The middle shaft of a two-stage spur gearbox in a vehicle's drive. It turns at 475 rpm in oil and carries up to 40 N m, in both directions. Make 40 a year.

Positions along the shaft, in mm from its first end:
- 0 to 12: ball bearing 6004, bore 20
- 12 to 14: spacer ring, bore 20.1
- 14 to 34: hub of the driven gear, bore 20.04, with a keyway for a 6 × 6 × 16 key
- 36 to 60: face of the mating output gear, 88 teeth, module 2, 20°, profile shift −0.4, at a centre distance of 102
- 63 to 75: second 6004, pressed on in place

The driven gear needs an axial stop at 34, and the second bearing one at 63.

A centre distance of 102 with 88 teeth at module 2 leaves 14 teeth for this end of the mesh. So small a pinion has no room for a bore and key, so its teeth are cut on the shaft itself. Fourteen standard teeth would be undercut; a profile shift of +0.4 avoids that and balances the mate's −0.4.

The teeth run from 34 to 62, past the mating gear at both ends. Their start is the shoulder for the driven gear, and a 24 mm core behind them is the stop for the second bearing.

At 40 N m the tooth force is 40 / 0.014 = 2.9 kN, and root stress about 2,860 / (24 × 2 × 0.36) = 165 MPa. 16MnCr5 is turned, keyseated and hobbed soft, then case-hardened for wear. Both 20 mm journals are ground afterwards, 0.012 over size, for a light press in the bearings.

CAD program (FreeCAD, mm):

```python
"""Layshaft. Its first end lies at z = 60, so the brief's positions are z - 60."""

import math
import FreeCAD as App
import Part
from FreeCAD import Vector

SLOW_M = 2
LAY_PINION_N = 14
SLOW_SHIFT = 0.4
BACKLASH = 0.1
CASE_X = 46
CASE_T = 77
CASE_WALL = 26
FLOOR_X, COVER_X = CASE_X + CASE_WALL, CASE_X + CASE_T
LAY_BEARING = (20, 42, 12)  # 6004
SPACER_T = 2
LAY_TEETH_X = 94
LAY_KEY = (6, 6, 16)
KEYSEAT = {4: 2.5, 6: 3.5, 8: 4, 10: 5, 12: 5}  # DIN 6885: depth in the shaft by the key's width
LEAD_IN = 0.5
LAY_FIT = 0.012
X = Vector(1, 0, 0)
Z = Vector(0, 0, 1)
SIDES = (-1, 1)


def polar(radius, degrees):
    return Vector(radius * math.cos(math.radians(degrees)), radius * math.sin(math.radians(degrees)), 0)


def half_section(*points):
    """Radius and height of each corner, ready to revolve about Z."""
    corners = [Vector(r, 0, z) for r, z in points]
    return Part.Face(Part.makePolygon(corners + corners[:1]))


def stepped(start, *steps, edge=LEAD_IN):
    """Half section of a turned piece from its diameters and the heights at which they end; ends are chamfered."""
    outside, z = [], start
    for d, end in steps:
        outside += [(d / 2, z), (d / 2, end)]
        z = end
    r0, r1 = outside[0][0], outside[-1][0]
    return half_section((r0 - edge, start), (r0, start + edge), *outside[1:-1], (r1, z - edge), (r1 - edge, z), (0, z), (0, start))


def tip_d(module, teeth, shift=0):
    return module * (teeth + 2 + 2 * shift)


def line(start, end):
    return Part.LineSegment(start, end).toShape()


def spline(points):
    curve = Part.BSplineCurve()
    curve.interpolate(points)
    return curve.toShape()


def gear_outline(module, teeth, shift=0, backlash=BACKLASH):
    """20 degree involute teeth, one of them on +x."""
    pressure, pitch_r = math.radians(20), module * teeth / 2
    base, tip, root = pitch_r * math.cos(pressure), tip_d(module, teeth, shift) / 2, pitch_r - (1.25 - shift) * module
    half = (math.pi / 2 + 2 * shift * math.tan(pressure) - backlash / module) / teeth + math.tan(pressure) - pressure
    low = max(base, root)
    radii = [low + (tip - low) * f for f in (0, 0.1, 0.35, 0.65, 1)]
    flank = [(r, math.degrees(half - math.tan(math.acos(base / r)) + math.acos(base / r))) for r in radii]
    step, foot = 360 / teeth, flank[0][1]
    edges = []
    for k in range(teeth):
        rise, fall = ([polar(r, k * step + s * a) for r, a in flank] for s in SIDES)
        if root < base:
            edges.append(line(polar(root, k * step - foot), rise[0]))
        edges += [spline(rise), line(rise[-1], fall[-1]), spline(fall[::-1])]
        if root < base:
            edges.append(line(fall[0], polar(root, k * step + foot)))
        edges.append(line(polar(root, k * step + foot), polar(root, (k + 1) * step - foot)))
    return Part.Face(Part.Wire(edges))


def slot(length, width):
    """Round-ended slot along x, centred on the origin."""
    r, c = width / 2, (length - width) / 2
    return Part.Face(Part.Wire([
        line(Vector(-c, -r, 0), Vector(c, -r, 0)),
        Part.Arc(Vector(c, -r, 0), Vector(c + r, 0, 0), Vector(c, r, 0)).toShape(),
        line(Vector(c, r, 0), Vector(-c, r, 0)),
        Part.Arc(Vector(-c, r, 0), Vector(-c - r, 0, 0), Vector(-c, -r, 0)).toShape(),
    ]))


def keyseat(d, z, key):
    """Where a key lies on a shaft of diameter d along Z."""
    return App.Placement(Vector(d / 2 - KEYSEAT[key[0]], 0, z), App.Rotation(Z, Vector(0, -1, 0), X, "ZXY"))


LAY_KEY_X = (FLOOR_X + SPACER_T + LAY_TEETH_X) / 2

bore, _, width = LAY_BEARING
section = stepped(FLOOR_X - width, (bore + LAY_FIT, LAY_TEETH_X), (bore + 4, COVER_X), (bore + LAY_FIT, COVER_X + width))
shaft = section.revolve(Vector(0, 0, 0), Z, 360)

pinion = gear_outline(SLOW_M, LAY_PINION_N, SLOW_SHIFT).extrude(Z * (COVER_X - 1 - LAY_TEETH_X))
shaft = shaft.fuse(pinion.translated(Z * LAY_TEETH_X)).removeSplitter()

key = slot(LAY_KEY[2], LAY_KEY[0]).extrude(Z * LAY_KEY[1])
key.Placement = keyseat(bore, LAY_KEY_X, LAY_KEY)
shaft = shaft.cut(key)

result = shaft
Part.show(result)
```
